Design the fitting that carries the rinse nozzle at the end of a lance's high-pressure tube. All positions count backward from the nozzle's seat face. The steel tube, 12 mm outside and 7 inside, ends 20 mm behind it on the same axis. The nozzle has a 15 mm flange, 3 mm thick, with two flats 12.8 mm apart, seals on an 8 x 1.5 mm O-ring, and must not turn, since its flat jet stays upright. A union nut with an M18 x 1.5 female thread reaches back to 19 mm and pulls the flange onto the seat; a 25 mm bore surrounds the fitting behind that. It sees water and detergent splash, 300 bar at 60 °C, and a 450 bar proof. We build 20,000 lances a year, with one each.

Brass CW617N turns quickly, brazes to the steel tube and takes nickel plate afterwards. The fitting is 30 mm long: 20 mm of M18 x 1.5 thread for the nut, then a 15.7 mm tail with a socket 12.1 mm in bore and 10 mm deep. The braze covers 12π x 10 = 377 mm². At 300 bar the tube is pushed out with 3.45 kN, so the joint sees 9 MPa.

The O-ring lies in a recess 11 mm across and 1.15 mm deep, which squeezes its 1.5 mm cord by 23 %. A 6 mm bore feeds it.

Two lugs, 2 mm high and 13 mm apart, stand ahead of the seat. They hold the nozzle's flats with 0.1 mm a side. They are cut from a 15.9 mm round, so the nut's thread passes over them. One slotting cut makes both. The round tail does not set the angle, so the brazing fixture must hold the lugs level with each other.

The model, in CadQuery:

```python
"""Nozzle holder."""

import cadquery as cq

GUARD_THREAD = (18, 1.5)
SOCKET_D = 12.1
LUG_GAP = 13
LUG_H = 2
HOLDER_L, HOLDER_TAIL_D, HOLDER_TAIL_L, HOLDER_BORE, HOLDER_SEAL_D, HOLDER_SEAL_L = 30, 15.7, 10, 6, 11, 1.15


def revolved(*points):
    """A round piece, from the (diameter, z) points of its half section."""
    return (
        cq.Workplane("XZ")
        .polyline([(d / 2, z) for d, z in points])
        .close()
        .revolve(360, (0, 0), (0, 1))
    )


def drilled(d, depth):
    """A blind hole with its drill point, from z = 0 down."""
    return revolved((0, 0), (d, 0), (d, -depth), (0, -depth - 0.3 * d))


def stud(thread, length, neck_d, relief):
    """The outline of a male thread and its plain tail, from the thread's chamfered end to the tail's end at z = 0."""
    d, lead = thread[0], 0.7 * thread[1]
    return [(d - 2 * lead, -length), (d, lead - length), (d, -relief), (neck_d, -relief), (neck_d, 0)]


HOLDER_STUD = stud(GUARD_THREAD, HOLDER_L, HOLDER_TAIL_D, HOLDER_TAIL_L)

lugs = (
    cq.Workplane("XY")
    .circle(HOLDER_STUD[0][0] / 2)
    .extrude(-LUG_H)
    .cut(cq.Workplane("XY").box(GUARD_THREAD[0], LUG_GAP, 2 * LUG_H))
)

holder = (
    revolved((0, -HOLDER_L), *HOLDER_STUD, (0, 0))
    .cut(drilled(SOCKET_D, HOLDER_TAIL_L))
    .translate((0, 0, HOLDER_L))
    .faces("<Z")
    .workplane(origin=(0, 0, 0))
    .cboreHole(HOLDER_BORE, HOLDER_SEAL_D, HOLDER_SEAL_L)
    .union(lugs)
)

result = holder
```
